Background: an exercise glove drives the thumb from a cloth strip on its back. Between the thumb's two joints, something must keep the strip and the thumb together.

What it has to do:

- Join the strip at both of its edges, which are 33 mm apart. x runs along the thumb from the strip's root.
- The strip has its full width only from x = 35 on. The thumb's joints are at x = 2 and 50, and a fingertip pocket starts at x = 59.
- Let a stiff thumb, 75 mm round, slide through when the glove is put on.
- Take about 3 N away from the strip when the thumb is straightened (0.13 N m about the first joint).
- Leave at least 4 mm of flat material under each edge for joining.
- Be soft against skin.

30,000 a year.

A band of stretch neoprene, 1.5 mm thick, is soft and carries 3 N easily. It is a plain rectangle, 15 x 72.5 mm, die-cut and then rolled to a U with its ends turned out. At 15 mm wide it just fills the space from x = 35, where the strip is wide enough, to the joint at 50.

The U is 22 mm wide inside and hangs 24.5 mm below the strip. With the strip across its top it is about 86 mm round, so a 75 mm thumb passes without a struggle.

The legs lean in by 20 degrees toward the strip. If they ran straight up, only 2.5 mm would be left between the outward turn and the strip's edge. Leaning in gives each end a flat flange of 4.9 mm, and the strip's own edge seam catches it.

The model, in FreeCAD:

```python
"""Thumb loop. Its x = 0 lies at x = 35 of the strip, and its y = 0 on one edge of the strip. The flanges' tops, at z = 1.5, lie against the strip's underside, and the U hangs toward -z."""

import math
import FreeCAD as App
import Part
from FreeCAD import Vector

POCKET_T = 1.5
THUMB_W = 33
THUMB_ROOM = (25, 22.5, 43)
LOOP_L, LOOP_MORE, LOOP_NECK = 15, 2, 20  # a loop is so much deeper than the pocket, and leans in by this angle to its flanges


def spot(center, radius, angle):
    """The point at an angle on a circle in the YZ plane, counted from +y toward +z."""
    a = math.radians(angle)
    return center + Vector(0, radius * math.cos(a), radius * math.sin(a))


def arc(center, radius, start, end):
    return Part.Arc(*[spot(center, radius, a) for a in (start, (start + end) / 2, end)]).toShape()


def loop_profile(room, width):
    """Round the first phalanx. Both ends turn out flat under the strip, and are caught in its edge seam."""
    t, r, sin, cos = POCKET_T, room[0] / 2, math.sin(math.radians(LOOP_NECK)), math.cos(math.radians(LOOP_NECK))
    leg = (room[1] + LOOP_MORE - r - 2 * t - (r + t) * sin) / cos
    flange = width / 2 - (r + t) * cos + leg * sin
    first, last = Vector(0, flange, -t), Vector(0, width - flange, -t)
    middle = Vector(0, width / 2, r + t - room[1] - LOOP_MORE)

    def side(z, turn, bow):
        """One face of the cloth, from flange to flange."""
        return [
            Part.makeLine(Vector(0, 0, z), spot(first, turn, 90)),
            arc(first, turn, 90, -LOOP_NECK),
            Part.makeLine(spot(first, turn, -LOOP_NECK), spot(middle, bow, 180 - LOOP_NECK)),
            arc(middle, bow, 180 - LOOP_NECK, 360 + LOOP_NECK),
            Part.makeLine(spot(middle, bow, LOOP_NECK), spot(last, turn, 180 + LOOP_NECK)),
            arc(last, turn, 180 + LOOP_NECK, 90),
            Part.makeLine(spot(last, turn, 90), Vector(0, width, z)),
        ]

    start, end = [Part.makeLine(Vector(0, y, 0), Vector(0, y, t)) for y in (0, width)]
    edges = side(0, t, r) + [end] + side(t, 2 * t, r - t)[::-1] + [start]
    return Part.Face(Part.Wire(edges))


result = loop_profile(THUMB_ROOM, THUMB_W).extrude(Vector(LOOP_L, 0, 0))
Part.show(result)
```
